A vacuum chamber turns by hand through 180° about the duct that pumps it. The part wanted joins the standing duct to the chamber's bearing, and seals the turning journal.

Distances run rearward from the bearing's rear face, in mm.

- Bearing: the inner ring stands still. It has a bore of 115, an outside of 177.5 and twelve M8 threads on a circle of 139. The outer ring, from 178.5 outward, turns.
- Journal: hollow, 104.9 outside, ending at 23.
- Duct: 304 pipe, 114.3 outside and 108.3 inside, starting at 38.
- The chamber's flexible earth lead ends on this part.

Chamber and equipment weigh 95 kg, centred 200 in front of the datum. Inside there is high vacuum, down to 0.0005 Pa, and the bearing's grease must stay out of it. A brake stands beside the part, from a radius of 105. Plan for 30 a year.

Bearing seat, seals and duct must share one axis, so the housing is turned from 304 hollow bar, with spigot, bearing face, bore and seal grooves in one chucking. 304 also welds to the pipe.

A spigot of 114.96 centres it in the bearing. The face touches only the inner ring, up to 166 across. Beyond that it is set back by 1, or it would rub on the turning ring.

Two O-rings of 3.1 cord seal the journal, in grooves 110.1 across. That squeezes them by (3.1 - 2.6) / 3.1 = 16%. The bore of 105.2 leaves 0.15 round the journal, so the bearing alone guides it.

The overhang gives 95 x 9.81 x 0.2 = 186 N m. Twelve M8 screws share it, at most 2 x 186 / (12 x 0.0695) = 450 N each.

A neck with the pipe's own section, 14 long, brings the weld away from the screws. An M4 thread in the rim takes the earth lead.

The model, in build123d:

```python
"""Seal housing."""

from build123d import *

RIGHT = (1, 0, 0)
AFT = (0, 1, 0)
UP = (0, 0, 1)
STAND, HANG = (Align.CENTER, Align.CENTER, Align.MIN), (Align.CENTER, Align.CENTER, Align.MAX)
PITCH = {3: 0.5, 4: 0.7, 5: 0.8, 6: 1, 8: 1.25, 10: 1.5, 16: 2}
CLEAR = {3: 3.4, 4: 4.5, 5: 5.5, 6: 6.6, 8: 9, 10: 11}
JIS100_D = 185
CUBE_Y = 210
CUBE = 320
CUBE_BACK = CUBE_Y + CUBE / 2
RING_BORE = 115
RING_B = 28
RING_PITCH = 178
RING_BOLTS = 12
RING_INNER_CIRCLE = 139
INDEX_SEAT = 12
RIM_D = 298
INDEX_LINE = 52
JOURNAL_D = 104.9
HOUSING_T, HOUSING_NECK, ROTARY_SEALS = 24, 14, (5, 14)  # two shaft seals
HOUSING_Y = CUBE_BACK + INDEX_SEAT + RING_B
BOND_SCREW, BOND_ANGLES = (4, 8), (25, 75)  # the chamber's earth lead: thread and depth; angles of its ends on the turning chamber and on this housing
DUCT_D = 114.3
DUCT_BORE = 108.3


def at(point, way=UP, across=None):
    """A place whose z points along way, and its x along across."""
    return Plane(point, x_dir=across or (AFT if way[0] else RIGHT), z_dir=way).location


def half_section(*points):
    """The sketch of a turned piece, from (radius, z) points."""
    with BuildSketch(Plane.XZ) as sketch:
        Polygon(*points, align=None)
    return sketch.sketch


def rod(d, low, high, mode=Mode.ADD):
    with Locations((0, 0, low)):
        Cylinder(d / 2, high - low, align=STAND, mode=mode)


def bore(d, depth):
    """A blind hole from each current place along its -z."""
    Cylinder(d / 2, depth, align=HANG, mode=Mode.SUBTRACT)


def tapped(d, depth, pitch=None):
    """A blind thread, with the core hole running on below it."""
    pitch = pitch or PITCH[d]
    bore(d, depth)
    bore(round(d - pitch, 1), depth + 2 * pitch)


def on_index_rim(angle, radius=RIM_D / 2):
    return Rot(0, 0, angle) * at((radius, 0, INDEX_LINE), RIGHT)


HOUSING_BOND = Pos(0, 0, CUBE_BACK - HOUSING_Y) * on_index_rim(BOND_ANGLES[1], JIS100_D / 2)

clear, spigot, land = JOURNAL_D / 2 + 0.15, RING_BORE / 2 - 0.02, RING_PITCH / 2 - 6
end = HOUSING_T + HOUSING_NECK
with BuildPart() as housing:
    revolve(half_section((clear, -9), (clear + 1, -10), (spigot - 1, -10), (spigot, -9), (spigot, 0), (land, 0), (land, 1), (JIS100_D / 2, 1),
                         (JIS100_D / 2, HOUSING_T), (DUCT_D / 2, HOUSING_T), (DUCT_D / 2, end), (DUCT_BORE / 2, end),
                         (DUCT_BORE / 2, HOUSING_T), (clear, HOUSING_T)), Axis.Z)
    for z in ROTARY_SEALS:
        rod(JOURNAL_D + 5.2, z - 2.1, z + 2.1, Mode.SUBTRACT)
    with PolarLocations(RING_INNER_CIRCLE / 2, RING_BOLTS):
        Hole(CLEAR[8] / 2)
    with Locations(HOUSING_BOND):
        tapped(*BOND_SCREW)

result = housing.part
```
